- Sits behind a grinder tailstock's barrel; encloses the spring, stops the centre and carries the release lever.
- Datum: the barrel's rear face and the centre's axis; sizes run backward and down.
- Barrel: Ø26.97 spigot, 12 long. The housing must come off, and its angle must be adjustable, so that the lever meets the centre's notch.
- Centre: Ø20.63 shank, put in from behind, and a Ø25 flange, whose front face stops at 22 and draws back 12.
- Spring: Ø20, up to 148 N.
- End cap: M27 x 1.5, 12 long, Ø33 head seated at 64.
- Lever: 11.1 thick; shoulder screw 6 x 20 with M5 end, at 23 back, 28 down. Its toe rises to 4.5 below the axis and swings 6 mm each way. Its heel lands flat, 22 down, reaching forward to 7.
- A hand may press 200 N on the handle, 85 from the pivot.
- Nothing beyond 20 mm from the axis toward the wheel.
- 300 a year, in grit and coolant.

Free setting round the spigot rules out a screwed joint, so this housing clamps. It is a cast-iron sleeve, 33.5 across and 64 long, with a keel 29 wide under it. A 1 mm slit in the keel, closed by an M4 x 20 screw at 2 N m, grips the spigot without adding anything on the wheel's side.

- **Bores:** a 27 mm socket in front and a 25.5 mm spring room behind leave a floor between them with a 21 mm hole. The flange stops on that floor. The cap's thread is cut in the mouth of the same room.
- **Lever:** it runs in a 12 mm slot, which leaves 0.9 for the plate's tolerance. The pivot passes through one cheek and screws into the other.
- **Pad:** milled 22 below the axis, so the heel ends the stroke on a true face.

It is sand cast solid, parted through the keel with 2 degrees of draft, and all openings are machined.

The model, in CadQuery:

```python
"""Spring housing. Along x, with the origin on the face that meets the barrel."""

import math

import cadquery as cq

BREAK = 0.5  # chamfer of turned edges
SPIGOT_D = 27
SPIGOT_L = 12
CLEAR_D = 21
HOUSING_D = 33.5
HOUSING_L = 64
NECK_D, NECK_L = 30, 2.5
SOCKET_L, STOP_BACK, HOUSING_BORE = SPIGOT_L + 3, 22, 25.5
KEEL_W, KEEL_DEPTH, KEEL_L, LUG_R, LUG_ARC = 29, 23.5, 55, 7.5, 100
KEEL_DRAFT, KEEL_FILLET, KEEL_EDGE = 2, 2, 1
PIVOT_BACK, PIVOT_DOWN = 23, 28
SLOT_W, SLOT_FRONT, SLOT_REAR, SLOT_R = 12, 11.5, 36, 3.2
CHEEK_Y, CHEEK_DOWN = 13, 12.5  # the keel's faced side, under the screw heads
SLIT_W = 1
CLAMP_BACK = 7
CLAMP_DOWN = 17.75
CLAMP_TAPPED = 22.5
SCREW_D = 4
SCREW_HOLE = 4.5
CAP_THREAD = 27
CAP_TAPPED = 14
HUB_D = 12
PIVOT_HOLE = 6
PAD_DOWN = PIVOT_DOWN - HUB_D / 2  # the keel's pad, on which the heel ends the stroke
PIVOT_THREAD = 5
CHEEK = cq.Plane(origin=(0, CHEEK_Y, 0), xDir=(1, 0, 0), normal=(0, 1, 0))


def housing_casting():
    """A sleeve with a drafted keel under it, which carries the lever."""
    lug_x = LUG_R * math.sin(math.radians(LUG_ARC / 2))
    lug_z = -PIVOT_DOWN - LUG_R * math.cos(math.radians(LUG_ARC / 2))
    profile = (
        cq.Workplane("XZ")
        .moveTo(-PIVOT_BACK - lug_x, lug_z)
        .threePointArc((-PIVOT_BACK, -PIVOT_DOWN - LUG_R), (-PIVOT_BACK + lug_x, lug_z))
        .lineTo(-SLOT_FRONT, -KEEL_DEPTH)
        .lineTo(-NECK_L, -KEEL_DEPTH)
        .lineTo(-NECK_L, 0)
        .lineTo(-KEEL_L, 0)
        .close()
    )
    corner = profile.vertices(cq.selectors.NearestToPointSelector((-SLOT_FRONT, 0, -KEEL_DEPTH)))
    middle = profile.val().fillet2D(KEEL_FILLET, corner.vals())

    # Half the keel, drafted from its middle to its side
    inset = KEEL_W / 2 * math.tan(math.radians(KEEL_DRAFT))
    side = middle.offset2D(-inset, "intersection")[0].translate(cq.Vector(0, KEEL_W / 2, 0))
    keel = cq.Workplane(obj=cq.Solid.makeLoft([middle, side])).mirror("XZ", union=True)
    keel = keel.faces("|Y").edges().filter(lambda edge: edge.Center().z < -1).fillet(KEEL_EDGE)

    def on_sleeve(edge):
        """Whether the edge is on the seam of keel and sleeve."""
        ends = (edge.startPoint(), edge.endPoint())
        return edge.Center().z < -1 and all(
            abs(math.hypot(p.y, p.z) - HOUSING_D / 2) < 0.01 for p in ends
        )

    sleeve = cq.Workplane("YZ").circle(HOUSING_D / 2).extrude(-HOUSING_L)
    return keel.union(sleeve).edges().filter(on_sleeve).fillet(KEEL_FILLET)


# Neck and socket; spring room, whose floor stops the centre, and the cap's thread
housing = housing_casting().cut(
    cq.Workplane("YZ").circle(HOUSING_D).circle(NECK_D / 2).extrude(-NECK_L)
)
housing = housing.faces("<X").edges().chamfer(BREAK)
housing = (
    housing.copyWorkplane(cq.Workplane("YZ"))
    .pushPoints([(0, 0)])
    .cboreHole(CLEAR_D, SPIGOT_D, SOCKET_L, HOUSING_L)
)
cap_end = cq.Plane(origin=(-HOUSING_L, 0, 0), xDir=(0, 1, 0), normal=(-1, 0, 0))
housing = (
    housing.copyWorkplane(cq.Workplane(cap_end))
    .pushPoints([(0, 0)])
    .hole(HOUSING_BORE, HOUSING_L - STOP_BACK)
    .pushPoints([(0, 0)])
    .cskHole(CAP_THREAD, CAP_THREAD + BREAK, 90, CAP_TAPPED)
)

# Lever slot, slit, and the pad for the lever's heel
slot = (
    cq.Workplane("XY")
    .center(-(SLOT_FRONT + SLOT_REAR) / 2, 0)
    .rect(SLOT_REAR - SLOT_FRONT, SLOT_W)
    .extrude(-2 * PIVOT_DOWN)
    .edges("|Z")
    .fillet(SLOT_R)
)
slit = (
    cq.Workplane("XY")
    .center(-PIVOT_BACK / 2, 0)
    .rect(PIVOT_BACK, SLIT_W)
    .extrude(-2 * PIVOT_DOWN)
)
pad = (
    cq.Workplane("XY", origin=(-PIVOT_BACK / 2, 0, -PAD_DOWN))
    .rect(PIVOT_BACK, SLOT_W)
    .extrude(-PIVOT_DOWN)
)
housing = housing.cut(slot).cut(slit).cut(pad)

# Faced cheek, with the holes of pivot and clamp screw
facing = (
    cq.Workplane(CHEEK)
    .center(-HOUSING_L / 2, CHEEK_DOWN + PIVOT_DOWN / 2)
    .rect(HOUSING_L, PIVOT_DOWN)
    .extrude(KEEL_W)
)
# The cheek's local y points down
if CHEEK.yDir.z > 0:
    facing = facing.mirror("XY")
down = -CHEEK.yDir.z
housing = (
    housing.cut(facing)
    .copyWorkplane(cq.Workplane(CHEEK))
    .pushPoints([(-PIVOT_BACK, down * PIVOT_DOWN)])
    .hole(PIVOT_THREAD, KEEL_W)
    .pushPoints([(-PIVOT_BACK, down * PIVOT_DOWN)])
    .cskHole(PIVOT_HOLE, PIVOT_HOLE + 2 * BREAK, 90, CHEEK_Y)
    .pushPoints([(-CLAMP_BACK, down * CLAMP_DOWN)])
    .cboreHole(SCREW_D, SCREW_HOLE, CHEEK_Y, CLAMP_TAPPED)
)

result = housing
```
